Below each folding arm of a quadcopter a landing leg hangs on the arm's two M4 bolts, and this piece joins the two. Measured from the pivot bolt's axis and the piece's top face, the second bolt stands 36 mm outboard; the bolts are 40 mm long at the pivot and 35 mm at the outer place, both must end 27 mm above the top face, and neither may turn while its nut is tightened from above. The leg's two side plates stand 15 mm apart, each with M3 screws 7.5 mm either side of the pivot axis and 6 mm down, and a hard landing pushes up with 82 N at 82 mm outboard; 240 pieces a year, outdoors.

The landing moment is 82 x 82 = 6,700 N mm, and two threaded bolts and two plates meet in a small space, so I mill the block from 6061-T6. A printed block would have to trust the same load to threads in plastic.

Both M4 holes are tapped, so the bolts stand in the block as studs. A nut tightened from above drags its bolt the way that unscrews it, so the tapped hole alone won't hold it: both bolts are driven up until their heads seat hard, with medium threadlocker in the block's thread at the pivot and a nylon patch under the head of the outer bolt. They must be threaded right up to the head, as a plain shank won't enter the tapped holes. The bolt lengths set the heights: 40 - 27 = 13 mm at the pivot and 35 - 27 = 8 mm at the outer bolt. That gives a body 26 mm long and 15 mm wide, which fills the gap between the plates, and a shallower tongue 10 mm wide with a round end.

On landing the tongue presses up with 82 x 82 / 36 = 187 N. Where it becomes 10 mm wide, 16 mm from the bolt, the stress is 187 x 16 / 107 = 28 MPa. A 5 mm radius eases the corner there. Two M3 cross holes are tapped right through, so screws enter from both plates.

CAD program (CadQuery, mm):

```python
"""Leg block. Origin on the pivot axis, in the top face. Both fold bolts stand in it as studs."""

import cadquery as cq

M3 = 3
M4 = 4
Z_BOTTOM = 129
WASHER_T = 1
CLAMP_R = 36  # from the pivot bolt to the outer bolt
LEG_GAP = 15
Z_BLOCK = Z_BOTTOM - WASHER_T
BLOCK_H, BLOCK_HALF, BLOCK_R = 13, 13, 2
TONGUE_H, TONGUE_W, TONGUE_X, TONGUE_R = 8, 10, 20, 5
BLOCK_SCREWS = [(-7.5, 122), (7.5, 122)]

half = [(-BLOCK_HALF, LEG_GAP / 2), (BLOCK_HALF, LEG_GAP / 2), (TONGUE_X, TONGUE_W / 2), (CLAMP_R, TONGUE_W / 2)]
block = (
    cq.Workplane("XY")
    .polyline([(x, -y) for x, y in half] + half[::-1])
    .close()
    .extrude(-BLOCK_H)
)
block = block.edges("|Z").edges("<X").fillet(BLOCK_R)
block = (
    block.edges("|Z")
    .edges(cq.selectors.BoxSelector((TONGUE_X - 0.1, -LEG_GAP, -BLOCK_H), (TONGUE_X + 0.1, LEG_GAP, 0)))
    .fillet(TONGUE_R)
)
tongue_end = cq.Workplane("XY").center(CLAMP_R, 0).circle(TONGUE_W / 2).extrude(-BLOCK_H)
below_tongue = (
    cq.Workplane("XY")
    .box(CLAMP_R, LEG_GAP, BLOCK_H, centered=(False, True, False))
    .translate((BLOCK_HALF, 0, -TONGUE_H - BLOCK_H))
)
bolts = cq.Workplane("XY").pushPoints([(0, 0), (CLAMP_R, 0)]).circle(M4 / 2).extrude(-BLOCK_H)
screws = (
    cq.Workplane("XZ")
    .pushPoints([(x, z - Z_BLOCK) for x, z in BLOCK_SCREWS])
    .circle(M3 / 2)
    .extrude(LEG_GAP / 2, both=True)
)

result = block.union(tongue_end).cut(below_tongue).cut(bolts).cut(screws)
```
